Four of these per drone reach out from the hub, two beside each battery, and form the long sides of its holder. One shape must serve all four places. x counts from the drone's centre, y from the battery's middle plane, z from mid-height.

Above and below lie hub plates, 82 mm apart, which run out past the battery and take the holder's bending. Each plate offers two 6.6 mm holes for M6 screws at x 274 and 302, y 47. The battery is 116 mm thick. Cross bars at x 391 and 635 end at y 60.5, with M4 threads at z ±22. Two 16 mm leads and a 4 mm cable cross each front beam at x 352, within z -17 to 22 on one side of the drone and -22 to 17 on the other; they come with their plugs already fitted. They cross the web at 45 degrees, and a rubber edge guard, which takes 2 mm of the opening all round, keeps them off the sheet's cut edge.

In a 9 g landing each beam carries 620 N of shear. Outdoors and wet; 600 a year.

With the plates as chords, the beam is mainly a shear web, so 2 mm sheet is enough. It is laser-cut from 5052, which folds without cracking, and bent on a brake.

The web's inner face lies at y 60.5, 2.5 mm clear of the battery. At the hub end two 24 mm flanges, 56 mm long, lie against the plates. They hold clinch nuts for the M6 screws, since sheet this thin takes no useful thread. Relief slots end the bends.

Leads with plugs on cannot be threaded through a hole, so the web has a notch 36 mm wide, open to one edge, into which they are laid. Turned over, the same beam serves the other side. Only 20 mm of web is left there: 620 N across the 36 mm gap bends it with 11 N m, or 84 MPa on 133 mm³. Three slots of 58 x 44 mm lighten the rest.

CAD program (CadQuery, mm):

```python
"""Holder beam. x as in the product; the web's inner face lies on y = 0, and the flanges point to +y."""

import cadquery as cq

CLEAR = {3: 3.4, 4: 4.5, 5: 5.5, 6: 6.6, 8: 9}
FORK_H = 82
PACK_X = 513
PACK_FEET = 234
PACK_L = 116
BEAM_T, BEAM_BEND, BEAM_Y, BEAM_FROM, BEAM_FLANGE = 2, 2, PACK_L / 2 + 2.5, 262, (56, 24)
BEAM_SCREWS, BEAM_SCREW_Y, CLINCH_HOLE = (274, 302), 47, 8.75
LEAD_NOTCH_X, LEAD_NOTCH = 352, (36, 21)  # the pack's leads are laid into this, and a plate shuts it: width, depth past the middle
BEAM_WINDOWS, BEAM_WINDOW = (440, 513, 586), (58, 44)
BAR = (8, FORK_H)
BAR_PLAY = 1
BAR_OUT = PACK_FEET / 2 + BAR_PLAY + BAR[0] / 2
INNER_X, OUTER_X = PACK_X - BAR_OUT, PACK_X + BAR_OUT
BEAM_END = OUTER_X + BAR[0] / 2 + 2
BAR_SCREWS = [(x, z) for x in (INNER_X, OUTER_X) for z in (-22, 22)]  # z from mid-height


def beam_web():
    """The flat part of a beam, beyond its flanges."""
    start = BEAM_FROM + BEAM_FLANGE[0]
    width, depth = LEAD_NOTCH
    return (
        cq.Workplane("XZ")
        .moveTo((start + BEAM_END) / 2, 0)
        .rect(BEAM_END - start, FORK_H)
        .extrude(BEAM_T)
        .pushPoints([(start + BEAM_T, side * FORK_H / 2) for side in (-1, 1)])  # bend reliefs
        .slot2D(2 * (BEAM_BEND + BEAM_T) + 2 * BEAM_T, 2 * BEAM_T, 90)
        .cutBlind(BEAM_T)
        .pushPoints(BAR_SCREWS)
        .circle(CLEAR[4] / 2)
        .cutBlind(BEAM_T)
        .pushPoints([(x, 0) for x in BEAM_WINDOWS])
        .slot2D(*BEAM_WINDOW)
        .cutBlind(BEAM_T)
        .pushPoints([(LEAD_NOTCH_X, FORK_H - depth)])  # open to the web's edge
        .slot2D(2 * FORK_H, width, 90)
        .cutBlind(BEAM_T)
    )


channel_inside = (
    cq.Workplane("XY")
    .box(BEAM_FLANGE[0], BEAM_FLANGE[1], FORK_H - 2 * BEAM_T, centered=(False, False, True))
    .edges("|X and <Y")
    .fillet(BEAM_BEND)
    .translate((BEAM_FROM, 0, 0))
)
channel = (
    cq.Workplane("XY")
    .box(BEAM_FLANGE[0], BEAM_FLANGE[1] + BEAM_T, FORK_H, centered=(False, False, True))
    .edges("|X and <Y")
    .fillet(BEAM_BEND + BEAM_T)
    .translate((BEAM_FROM, -BEAM_T, 0))
    .cut(channel_inside)
)
clinch_holes = (  # for M6 clinch nuts
    cq.Workplane("XY", origin=(0, 0, -FORK_H / 2))
    .pushPoints([(x, BEAM_Y - BEAM_SCREW_Y) for x in BEAM_SCREWS])
    .circle(CLINCH_HOLE / 2)
    .extrude(FORK_H)
)

result = channel.union(beam_web()).cut(clinch_holes)
```
